A gas-distributing tube in a vacuum chamber has one open end, which must be closed for good.

- Tube: stainless 316, 6.35 mm outside, 4.55 mm inside, cut square.
- The nearest gas outlet is a 0.4 mm hole 30 mm from the end. It must stay clear.
- The tube lies only 0.5 mm from the chamber's wall and is slid out along it for cleaning, so the closed end must not be thicker than the tube.
- Pressure inside: up to 5 bar of nitrogen if the outlets clog.
- Surroundings: oxygen plasma at 0.2 to 1 mbar, up to 120 °C. No sealant, solder or plating.
- 150 a year.

The closure must be all metal and no wider than the tube, which rules out a cap over the end. I use a small stepped plug of 316, the tube's own steel, welded round the joint.

It is turned on the end of 1/4 inch bar and parted off. The head keeps the bar's 6.35 mm diameter, so it lies level with the tube and needs no cut on its outside. At 1.5 mm thick, it gives the weld more metal than the tube's 0.9 mm wall.

A 4.4 mm spigot enters the 4.55 mm bore and centres the plug while it is welded. It is 3 mm long and ends far short of the nearest outlet. A 0.5 mm chamfer helps it in.

Strength decides nothing here: 5 bar on the bore pushes with only 0.5 x 16.3 = 8 N.

CAD program (OpenSCAD, mm):

```openscad
// Ring plug.

$fn = 96;

EDGE = 0.5; // chamfer on turned pieces
TUBE = 6.35;
PLUG_HEAD = 1.5;
PLUG_D = 4.4;
PLUG_L = 3;

// Revolves a profile of [diameter, z] about Z.
module turn(profile) {
    rotate_extrude()
        polygon([for (p = profile) [p[0] / 2, p[1]]]);
}

turn([
    [0, -PLUG_HEAD],
    [TUBE, -PLUG_HEAD],
    [TUBE, 0],
    [PLUG_D, 0],
    [PLUG_D, PLUG_L - EDGE],
    [PLUG_D - 2 * EDGE, PLUG_L],
    [0, PLUG_L]
]);
```
